- Job: the front face of a rack drawer full of hard disks. It lets in 43 l/s of cooling air and keeps fingers out.
- Datum: the drawer's centreline (x), its front face (y = 0, rearward positive) and its bottom (z).
- Tub behind: side faces 438 mm apart outside, top at z 172, front edge at y 2. Its sides have 3.3 mm holes at y 7, z 14, 120 and 160.
- Brace behind the top edge, its face at y 1: M2.5 threads at x -152, -66, 77 and 163, z 153.5; 3.3 mm holes at x 0, z 156 and 165. The brace fills everything above z 148.5.
- Three 3 mm lamps shine forward at x -154.3, -147.1 and -139.9, z 13.
- Two handles fold flat against the front, beyond 166 mm from the centreline.
- Dry indoor air at up to 35 °C.
- 4,000 a year.

Air wants an open face, and the tub wants a stiff frame round its mouth. One sheet of 1 mm DC01 does both: a pan with edges folded back 12 mm at the top and sides and 10 mm at the bottom, whose sides lap over the tub.

The slots are 5.5 mm wide, too narrow for a finger, and 15.25 mm long. Webs of 1.7 and 2 mm between them leave about 62 % open. Every second column is half a slot lower, so no weak line of webs runs straight across. A last row wraps round the lower bend and uses the height below the main field. The slots stop at z 147.5, since the brace blocks everything higher.

There are about 500 slots, nearly all of a few sizes, which suits a turret punch. Bending follows, then dark grey powder coat, because DC01 is bare steel.

The lamps look through 3.6 mm holes, where the lowest slots are left out.

CAD program (CadQuery, mm):

```python
"""Grille."""

import cadquery as cq

T = 1  # DC01 sheet; every inside bend radius is one thickness
HALF = 219
TOP = 172
RIVET_HOLE = 3.3
PITCH = 28.7
GRILLE_Z, GRILLE_DEPTH = 3, 12
SLOT_PITCH, SLOT_W, SLOT_COLUMNS = PITCH / 4, 5.5, range(-28, 29)
SLOT_ROW, SLOT_ROWS, SLOT_WEB, SLOT_TOP, VENT_TOP = 17.25, 7, 2, 147.5, 15.5
STATUS_COLUMNS, STATUS_Z = range(-22, -18), 13
STATUS_XS = [(column + 0.5) * SLOT_PITCH for column in STATUS_COLUMNS[:3]]
LIP_L, LIP_W, LIP_H, LIP_Z = 26, 1.2, 0.6, 9
GRILLE_SCREWS = [(x, 153.5) for x in (-152, -66, 77, 163)]
GRILLE_RIVETS = [(0, 165), (0, 156)]
SIDE_RIVETS, BRACE_RIVET = [(7, 14), (7, 120)], (7, 160)


def at_y(y):
    return cq.Workplane("XZ", origin=(0, y, 0))


def about(size, middle=0):
    return middle - size / 2, middle + size / 2


def block(xs, ys, zs):
    """A box between two x, two y and two z."""
    size = [b - a for a, b in (xs, ys, zs)]
    return cq.Workplane("XY").box(*size, centered=False).translate((xs[0], ys[0], zs[0]))


def drill(plane, points, d, depth=4):
    """Round holes, as deep on either side of the plane."""
    return plane.pushPoints(points).circle(d / 2).extrude(depth, both=True)


def grille_slots():
    """Middle and length of each upright slot; every second column is half a slot lower."""
    slots = []
    for column in SLOT_COLUMNS:
        spans = [SLOT_ROW] * SLOT_ROWS
        spans.insert(SLOT_ROWS if column % 2 else 0, SLOT_ROW / 2)
        if column in STATUS_COLUMNS:
            spans[-1] -= SLOT_ROW / 2
        slots += [
            (column * SLOT_PITCH, SLOT_TOP - sum(spans[:k]) - (span - SLOT_WEB) / 2, span - SLOT_WEB)
            for k, span in enumerate(spans)
            if span
        ]
    return slots


# front with the top and bottom flanges, the bottom one shorter
width = 2 * (HALF - 1.5)
front = (
    block(about(width), (0, GRILLE_DEPTH), (GRILLE_Z, TOP + T))
    .edges("|X and <Y")
    .fillet(2 * T)
    .cut(
        block(about(width + 2), (T, GRILLE_DEPTH + 1), (GRILLE_Z + T, TOP))
        .edges("|X and <Y")
        .fillet(T)
    )
    .cut(block(about(width + 2), (GRILLE_DEPTH - 2, GRILLE_DEPTH + 1), (GRILLE_Z - 1, GRILLE_Z + 2 * T)))
)

# front with the side flanges
sides = (
    block(about(2 * (HALF + T)), (0, GRILLE_DEPTH), (GRILLE_Z + 3, TOP + T - 3))
    .edges("|Z and <Y")
    .fillet(2 * T)
    .cut(
        block(about(2 * HALF), (T, GRILLE_DEPTH + 1), (GRILLE_Z, TOP + T))
        .edges("|Z and <Y")
        .fillet(T)
    )
)

grille = front.union(sides)
grille = grille.cut(drill(cq.Workplane("YZ"), SIDE_RIVETS + [BRACE_RIVET], RIVET_HOLE, HALF + 5))
for side in (-1, 1):
    grille = grille.cut(block(about(8, side * HALF), (-1, 4), about(5, 89)))  # notch in the corner
grille = (
    grille.cut(drill(at_y(0), GRILLE_RIVETS, RIVET_HOLE))
    .cut(drill(at_y(0), GRILLE_SCREWS, 2.9))
    .cut(drill(at_y(0), [(x, STATUS_Z) for x in STATUS_XS], 3.6))
)

# pressed lip under the lights
lip = (
    at_y(0)
    .center(STATUS_XS[1], LIP_Z)
    .slot2D(LIP_L + 2 * LIP_H, LIP_W + 2 * LIP_H)
    .extrude(LIP_H, taper=45)
)
grille = grille.union(lip).cut(lip.translate((0, T, 0)))

slots = grille_slots()
for length in sorted({slot[2] for slot in slots}):
    grille = grille.cut(
        at_y(5)
        .pushPoints([slot[:2] for slot in slots if slot[2] == length])
        .slot2D(length, SLOT_W, 90)
        .extrude(6)
    )

vents = [column * SLOT_PITCH for column in SLOT_COLUMNS if column not in STATUS_COLUMNS]
grille = grille.cut(
    at_y(5)
    .pushPoints([(x, VENT_TOP / 2 - 1) for x in vents])  # these run round the lower bend
    .slot2D(VENT_TOP + 2, SLOT_W, 90)
    .extrude(6)
)

result = grille
```
